This part closes the robot's lower body and carries everything above it. Datum: the middle axle and the centre line. It rests on two frame plates, 8 mm thick, centred 120 mm either side. It must reach the body's outer faces: 185.5 mm half width at x = -205, 158 at x = 248, and a nose to x = 264 over the middle 97 mm. On top stand two towers, with feet at x = -93, y = 97 and x = 83, y = 91 on each side; a nose bracket at x = 205, y = ±20; and two spotlights at x = 210, y = ±140, each with a lead from below. A push on the raised camera loads each tower with 560 N, up or down. Circuit boards lie below, from x = -180 to 167 and 78 mm either side, and must be reached from above. Rain falls on the rim. 80 a year.

Towers and spotlights are bolted down near the frame plates, so a flat sheet is enough: 3 mm 6061-T6, laser-cut in one piece and powder coated.

A tower's feet are about 26 mm inboard of the frame. Over the 176 mm between them, 560 x 26 mm bends the sheet with about 55 MPa when the tower pushes down. That leaves the middle free for a window of 310 x 152 mm above the boards, with 20 mm corners. A strip 40 mm wide remains between window and frame on each side. Most sockets can be reached through the window; to unscrew a board, the shelf has to come off.

Ten holes take M4 clinch nuts for towers, nose bracket and spotlights, so all of these can be fitted from above after the shelf is down. Countersunk screws hold it to the frames, and three holes along each edge hold the side belts. Two of the six on each side, at x = -106 and 83, stand by the tower's feet, for a tower that pulls up. Without them there is none between x = -135 and 186: 227 N x 103 mm at the front foot then bends the 92 mm of sheet beside the window with about 170 MPa, and the tower lifts by millimetres. With them, even if only 58 mm of sheet takes a foot's 280 N x 29 mm, the stress is about 93 MPa. The rear one stands just behind the tower's wall, so it comes out with the tower in place. The upper cover's gasket laps the front one's head by about 2 mm: the countersink is filled flush with sealant before the gasket is glued on, and the gasket's edge has to be lifted there when the shelf comes off. The side frames' designer is asked for two more M4 threads in each top edge, 11 mm deep, at x = -106 and 83. Two 7 mm holes pass the spotlights' leads.

The part in build123d (millimetres):

```python
"""Shelf. X runs forward from the middle axle, Y left from the centre line, Z up from the ground."""

import math
from typing import NamedTuple
from build123d import *

Z = Vector(0, 0, 1)
RIGHT, LEFT = SIDES = (-1, 1)
REAR_X, FRONT_X, KEEL_X = -203, 246, 262  # inner faces of the end panels
SHEET = 2
FRAME_Y = 124
FRAME_T = 8
BELT_Y = 173
BELT_YAW = 3.5
SHELF_Z, SHELF_T = 582, 3
SHELF_TOP = SHELF_Z + SHELF_T
CREASE_Z = 670
DECK_Z = 775
FACETS = {SHELF_TOP: (-178, 128, 165, 248), CREASE_Z: (-162, 117, 141, 226), DECK_Z: (-128, 82, 99, 140)}
FACET_YAW = 2
SHELF_WINDOW = (-160, 150, -76, 76, 20)
SPOT_X = 210
SPOT_Y = 140
CLEARANCE = {2.9: 3.4, 3: 3.4, 4: 4.5, 5: 5.5, 6: 6.6, 8: 9}
CLINCH = {3: (4.2, 6.3, 1.5), 4: (5.4, 7.9, 2), 6: (8.7, 11, 4)}  # shank, body, height
CUT = Mode.SUBTRACT
UPRIGHT = (Align.CENTER, Align.CENTER, Align.MIN)


def cos(angle):
    return math.cos(math.radians(angle))


def tan(angle):
    return math.tan(math.radians(angle))


def facing(at, way, x_dir=None):
    """The place at a point whose Z looks along way."""
    return Plane(origin=at, x_dir=x_dir, z_dir=way).location


def point(place, *at):
    return (place * Pos(Vector(*at))).position


def heading(place, way):
    return point(place, way) - place.position


def grid(us, vs):
    return [(u, v) for u in us for v in vs]


def outline(corners):
    """A polygon of (u, v) or (u, v, corner radius)."""
    if sum(a[0] * b[1] - a[1] * b[0] for a, b in zip(corners, corners[1:] + corners[:1])) < 0:
        corners = corners[::-1]
    with BuildSketch() as sketch:
        Polygon(*[c[:2] for c in corners], align=None)
        for u, v, radius in (c for c in corners if len(c) > 2 and c[2]):
            fillet(sketch.vertices().sort_by_distance((u, v, 0))[0], radius)
    return sketch.sketch


def both_halves(corners):
    """A half outline and its mirror image in v."""
    return corners + [(c[0], -c[1], *c[2:]) for c in corners[::-1]]


def oblong(u0, u1, v0, v1, radius=0):
    return outline([(u0, v0, radius), (u1, v0, radius), (u1, v1, radius), (u0, v1, radius)])


def upward(sketch, z0, z1, mode=Mode.ADD, place=Pos()):
    """Extrudes a sketch in (x, y)."""
    extrude(place * Pos(0, 0, z0) * sketch, z1 - z0, dir=heading(place, Z), mode=mode)


def bosses(starts, way, diameter, length, mode=Mode.ADD):
    with Locations(*[facing(p, way) for p in starts]):
        Cylinder(diameter / 2, length, align=UPRIGHT, mode=mode)


def holes(starts, way, diameter, depth):
    bosses(starts, way, diameter, depth, CUT)


def turned(profile, place=Pos(), mode=Mode.ADD):
    """Revolves a closed profile of (diameter, z) about the Z of a place."""
    section = place * Plane.XZ.location * outline([(c[0] / 2, *c[1:]) for c in profile])
    revolve(section, Axis(place.position, heading(place, Z)), mode=mode)


class Screws(NamedTuple):
    """A set of like screws: where their heads bear, the way they point, and what they clamp."""
    kind: str
    d: float
    length: float
    seats: list
    way: Vector
    grip: float

    def at(self, depth):
        return [Vector(p) + self.way * depth for p in self.seats]

    @property
    def thread_depth(self):
        return self.length - self.grip + 2

    def moved(self, place):
        return self._replace(seats=[point(place, p) for p in self.seats], way=heading(place, self.way))


def clearance(*sets):
    for s in sets:
        holes(s.seats, s.way, CLEARANCE[s.d], s.grip)
        for p in s.seats if s.kind == "sunk" else []:
            turned([(0, 0), (2.24 * s.d, 0), (0, 1.12 * s.d)], facing(p, s.way), CUT)


def clinch_holes(*sets, through=SHEET):
    for s in sets:
        holes(s.at(s.grip), s.way, CLINCH[s.d][0], through)


def vertical(kind, d, length, plan, z, way, grip):
    return Screws(kind, d, length, [(x, y, z) for x, y in plan], Z * way, grip)


def belt_frame(side):
    """The sign belt's outer face is y = 0 of this frame."""
    return Pos(0, side * BELT_Y, 0) * Rot(0, 0, -side * BELT_YAW)


def belt_y(x):
    return BELT_Y - x * tan(BELT_YAW)


def facet_frame(side):
    return Rot(0, 0, -side * FACET_YAW)


def facet_y(level, inset=0):
    return FACETS[level][1] * cos(FACET_YAW) - inset


FRAME_MID = FRAME_Y - FRAME_T / 2
FRAME_EDGES = (-FRAME_MID, FRAME_MID)
SHELF_SCREWS = vertical("sunk", 4, 12, grid((-190, -135, -106, 83, 186, 236), FRAME_EDGES), SHELF_TOP, -1, SHELF_T)  # those at -106 and 83 hold the towers' feet down
BELT_TOP = {s: vertical("button", 4, 8, grid((-180, -10, 165), [-s * 14]), SHELF_TOP, -1, SHELF_T).moved(belt_frame(s)) for s in SIDES}
TOWER_X = -8
TOWER_T = 3
TOWERS = {s: facet_frame(s) * Pos(TOWER_X, 0, 0) * Rot(0, 0, 90 - 90 * s) for s in SIDES}
TOWER_FOOT = vertical("button", 4, 10, grid((-88, 88), [facet_y(SHELF_TOP) - 34]), SHELF_TOP + TOWER_T, -1, TOWER_T)
NOSE_FOOT = vertical("button", 4, 10, grid([205], (-20, 20)), SHELF_TOP + TOWER_T, -1, TOWER_T)
SPOTS = {s: Pos(SPOT_X, s * SPOT_Y, SHELF_TOP) for s in SIDES}
SPOT_FOOT = vertical("button", 4, 8, grid((-8, 8), [0]), SHEET, -1, SHEET)
SPOT_LEAD = (172, 133)


def keel(grow=0):
    """The left half of the front panel's inner face in plan."""
    return [(FRONT_X + grow, 76 + grow / 4), (KEEL_X + grow, 48 + grow / 4)]


x0, x1 = REAR_X - SHEET, FRONT_X + SHEET
with BuildPart() as part:
    upward(outline(both_halves([(x0, belt_y(x0), 3), (x1, belt_y(x1), 3), *keel(SHEET)])), SHELF_Z, SHELF_TOP)
    upward(oblong(*SHELF_WINDOW), SHELF_Z, SHELF_TOP, CUT)
    holes([(SPOT_LEAD[0], s * SPOT_LEAD[1], SHELF_Z) for s in SIDES], Z, 7, SHELF_T)
    clearance(SHELF_SCREWS, *BELT_TOP.values())
    clinch_holes(NOSE_FOOT, *[TOWER_FOOT.moved(t) for t in TOWERS.values()], *[SPOT_FOOT.moved(p) for p in SPOTS.values()], through=SHELF_T)

result = part.part
```
